This is the face to which customers bolt their grippers, on the last axis of a small robot arm. It turns ±360° at up to 680°/s.

- Tool side: ISO 9409-1-31.5-4-M5. That means a 40 mm h8 pilot, a 20 mm recess 6 mm deep, four M5 threads on a 31.5 mm circle and one 5 mm dowel hole on the same circle.
- Behind the tool face, the gear's output hub ends at 12 mm. It is 26 mm across, with four M3 threads on a 13 mm circle. The gear's fixed front lies at 15 mm.
- A rubber lip seal, 40 × 47 × 4, sits in the wrist at 7 to 11 mm and must keep the grease in.
- A 2 mm pin comes in radially at 13 mm to mark the axis's zero.
- Load: 4 kg, and 8.3 N m of peak torque.

One diameter serves two neighbours: the standard's 40 mm pilot is also where the lip seal runs. A rubber lip with dust under it wears a groove in soft aluminium, so I turn the flange from C45 steel and blacken it. At 39.98 mm it is inside h8.

The piece is 14.5 mm long. Its back has a 26 mm recess, 2.5 mm deep, that centres it on the gear's hub and still clears the gear's fixed front by 0.5 mm.

Between this recess and the standard one in front, 6 mm of metal is left. Four M3 go through it from the front, with heads sunk 3.2 mm so that the tool's pilot has room. At 8.3 N m each screw holds 8.3 / 0.0065 / 4 = 319 N by friction, which takes about 2.1 kN of clamping. That is close to full tightening for an M3 of class 8.8, and leaves nothing for the scatter of a torque wrench. So the four screws must be of class 12.9: at 2 N m each clamps with about 2 / (0.2 × 0.003) = 3.3 kN, half as much again as the peak asks.

The M5 threads are 8 mm deep and the dowel hole 7 mm, both blind. A 2 mm hole in the rim takes the zero pin.

The part in build123d (millimetres):

```python
"""Tool flange.

z = 0 is the tool face and z points out of it, so what lies 12 mm behind the face is at z = -12.
FLANGE_FACE, J6_MOTOR_FACE and NOSE_PLUG are heights above the wrist's centre, 70 mm behind the tool face.
"""

from math import acos, atan2, cos, hypot, pi, radians, sin
from types import SimpleNamespace as Sizes
from build123d import *

FLANGE_FACE = 70
LEAD_IN = 0.4  # chamfer on bores, spigots and shaft ends
PITCH = {2: 0.4, 2.5: 0.45, 3: 0.5, 4: 0.7, 5: 0.8, 6: 1, 8: 1.25, 10: 1.5, 12: 1.75}
CLEAR = {2: 2.4, 2.5: 2.9, 3: 3.4, 4: 4.5, 5: 5.5, 6: 6.6}
COUNTERBORE = {3: 6, 4: 8, 5: 9.5, 6: 11}


def circle(d, count, first=0, about=(0, 0)):
    """Places on a pitch circle; count is a number, or a list of angles."""
    angles = count if isinstance(count, list) else [360 * k / count for k in range(count)]
    return [(about[0] + d / 2 * cos(radians(first + a)), about[1] + d / 2 * sin(radians(first + a))) for a in angles]


def corners(u0, u1, v0, v1, r=0):
    """The corner circles (u, v, r) of a rounded rectangle, or without r its corner points."""
    return [(u, v, r) if r else (u, v) for u, v in ((u0 + r, v0 + r), (u1 - r, v0 + r), (u1 - r, v1 - r), (u0 + r, v1 - r))]


GEAR6 = Sizes(od=44, flange=16, body=33, length=24, pcd=38.5, bolt=2.5, bolts=[-30, 30, 150, 210], out=26, race=10, out_pcd=13,
              out_bolt=3, out_bolts=4, recess=(5, 1), through=4, cam=27, cam_width=6, shaft=5)
J6_MOTOR_FACE, J6_ADAPTER = 30, 4
J6_GEAR_FACE = J6_MOTOR_FACE + J6_ADAPTER + GEAR6.length
FLANGE = Sizes(od=40, recess=(20, 6), pcd=31.5, bolt=5, thread=8, dowel=(5, 7))
NOSE_PLUG = 57  # J6's grease plug; with it out, a 2 mm pin enters the flange at J6's zero


def drilled(face, level, places, d, depth, counterbore=None, countersink=None, reamed=False, flat_floor=False):
    return Sizes(kind="drill", face=face, level=level, places=places, d=d, depth=depth, counterbore=counterbore, countersink=countersink,
                 reamed=reamed, flat_floor=flat_floor)


def tapped(face, level, places, d, depth, through=False, swing=0):
    """swing: the angle by which the face is turned about z."""
    return Sizes(kind="tap", face=face, level=level, places=places, d=d, depth=depth, drill_depth=depth if through else depth + 3 * PITCH[d], swing=swing)


CUT = Mode.SUBTRACT


def point(face, level, u, v):
    return Vector({"X": (level, u, v), "Y": (u, level, v), "Z": (u, v, level)}[face[1]])


def normal(face):
    return point(face, 1 if face[0] == "+" else -1, 0, 0)


def spot(face, level, at=(0, 0), x_dir=None):
    """A frame on a face, with z pointing out of it."""
    return Plane(point(face, level, *at), x_dir or point(face, 0, 1, 0), normal(face)).location


def spots(feature, lift=0):
    return [Rot(0, 0, getattr(feature, "swing", 0)) * spot(feature.face, feature.level, at) * Pos(0, 0, lift) for at in feature.places]


def arcs(circles, inset=0):
    """Start, middle and end of each arc of the outline that runs round the circles."""
    rounds = [(u, v, r - inset * (crown[0] if crown else 1)) for u, v, r, *crown in circles]
    leave = [atan2(b[1] - a[1], b[0] - a[0]) - acos((a[2] - b[2]) / hypot(b[0] - a[0], b[1] - a[1])) for a, b in zip(rounds, rounds[1:] + rounds[:1])]
    found = []
    for k, (u, v, r) in enumerate(rounds):
        turn = (leave[k] - leave[k - 1]) % (2 * pi) - (2 * pi if r < 0 else 0)
        found.append([(u + r * cos(leave[k - 1] + turn * t), v + r * sin(leave[k - 1] + turn * t)) for t in (0, 0.5, 1)])
    return found


def outline(circles, level, inset=0, face="+Y"):
    bends = [[point(face, level, *p) for p in arc] for arc in arcs(circles, inset)]
    return Wire([edge for a, b in zip(bends, bends[1:] + bends[:1]) for edge in (Edge.make_three_point_arc(*a), Edge.make_line(a[2], b[0]))])


def spun(profile):
    """A solid of revolution about z from (r, z) points."""
    return Solid.revolve(Face(Wire.make_polygon([(r, 0, z) for r, z in profile])), 360, Axis.Z)


def hole_profile(c):
    """The half section of a round feature, from its floor to its mouth; z = 0 is the feature's level."""
    r = c.d / 2
    if c.kind == "spot":
        return [(r, 0), (r, c.stock)]
    if c.kind == "tap":
        core = (c.d - PITCH[c.d]) / 2
        return [(core, -c.drill_depth), (core, -c.depth), (r, -c.depth), (r, 0)]
    if c.kind == "bore" and c.fit:
        return [(r, -c.depth), (r, -LEAD_IN), (r + 2 * LEAD_IN, LEAD_IN)]
    if c.kind == "drill" and c.counterbore:
        d, depth = c.counterbore
        return [(r, -c.depth), (r, -depth), (d / 2, -depth), (d / 2, 0)]
    if c.kind == "drill" and c.countersink:
        return [(r, -c.depth), (r, r - c.countersink / 2), (c.countersink / 2, 0)]
    return [(r, -c.depth), (r, 0)]


def machine(cuts):
    """Takes the listed features, one after the other, out of the part being built."""
    for c in cuts.values():
        out = 1 if c.face[0] == "+" else -1
        if c.kind == "face":
            floor = Face(Wire.make_polygon([point(c.face, c.level, *p) for p in corners(*c.span)]))
            extrude(floor, c.stock, normal(c.face), mode=CUT)
        elif c.kind in ("pocket", "keyseat"):
            extrude(Face(outline(c.circles, c.level, face=c.face)), c.stock, normal(c.face), mode=CUT)
        elif c.kind in ("rebate", "gland"):
            add(spot(c.face, c.level) * spun(corners(c.inner / 2, c.outer / 2, 0, c.stock)), mode=CUT)
        elif c.kind == "arc":
            with BuildSketch(Plane.XZ.offset(-c.level - out)) as slot:
                SlotArc(Edge.make_circle(c.radius, Plane.XY, *c.angles), c.width)
            extrude(slot.sketch, c.depth + 1, -normal(c.face), mode=CUT)
        else:
            wall = hole_profile(c)
            with Locations(*spots(c)):
                add(spun([(0, wall[0][1]), *wall, (0, wall[-1][1])]), mode=CUT)


def round_piece(start, outside, inside=(), **cuts):
    """Outside and inside are steps (diameter, z where it ends), from start upward; two diameters make a cone."""
    return Sizes(start=start, end=outside[-1][1], outside=outside, inside=list(inside) or [(0, outside[-1][1])],
                 cuts={name.replace("_", " "): c for name, c in cuts.items()})


def steps(start, rows):
    line = []
    for d, end in rows:
        first, last = d if isinstance(d, tuple) else (d, d)
        line += [p for p in ((first / 2, start), (last / 2, end)) if p not in line]
        start = end
    return line


def half_section(t):
    """The (r, z) corners of a turned piece, with a lead-in on each square outer corner."""
    plain, found = steps(t.start, t.outside) + steps(t.start, t.inside)[::-1], []
    for a, b, c in zip(plain[-1:] + plain, plain, plain[1:] + plain[:1]):
        before, after = Vector(b) - Vector(a), Vector(c) - Vector(b)
        if b[0] and min(before.length, after.length) > 0.2 and before.normalized().cross(after.normalized()).Z > 0.99:
            size = LEAD_IN if min(before.length, after.length) > 1.2 else LEAD_IN / 2
            found += [tuple(Vector(b) + way.normalized() * size)[:2] for way in (-before, after)]
        else:
            found.append(b)
    return found


FLANGE_BACK = J6_GEAR_FACE - FLANGE_FACE
TOOL_FLANGE = round_piece(
    FLANGE_BACK - 2.5, [(FLANGE.od - 0.02, 0)], [(GEAR6.out, FLANGE_BACK), (0, -FLANGE.recess[1]), (FLANGE.recess[0], 0)],
    gear_holes=drilled("+Z", -FLANGE.recess[1], circle(GEAR6.out_pcd, GEAR6.out_bolts), CLEAR[3], 6.5, counterbore=(COUNTERBORE[3], 3.2)),
    tool_threads=tapped("+Z", 0, circle(FLANGE.pcd, 4, 45), FLANGE.bolt, FLANGE.thread),
    dowel_hole=drilled("+Z", 0, circle(FLANGE.pcd, 1), *FLANGE.dowel, reamed=True),
    pin_hole=drilled("-X", -FLANGE.od / 2, [(0, NOSE_PLUG - FLANGE_FACE)], 2, 3))
t = TOOL_FLANGE

with BuildPart() as piece:
    with BuildSketch(Plane.XZ):
        Polygon(*half_section(t), align=None)
    revolve(axis=Axis.Z)
    machine(t.cuts)

result = piece.part
```
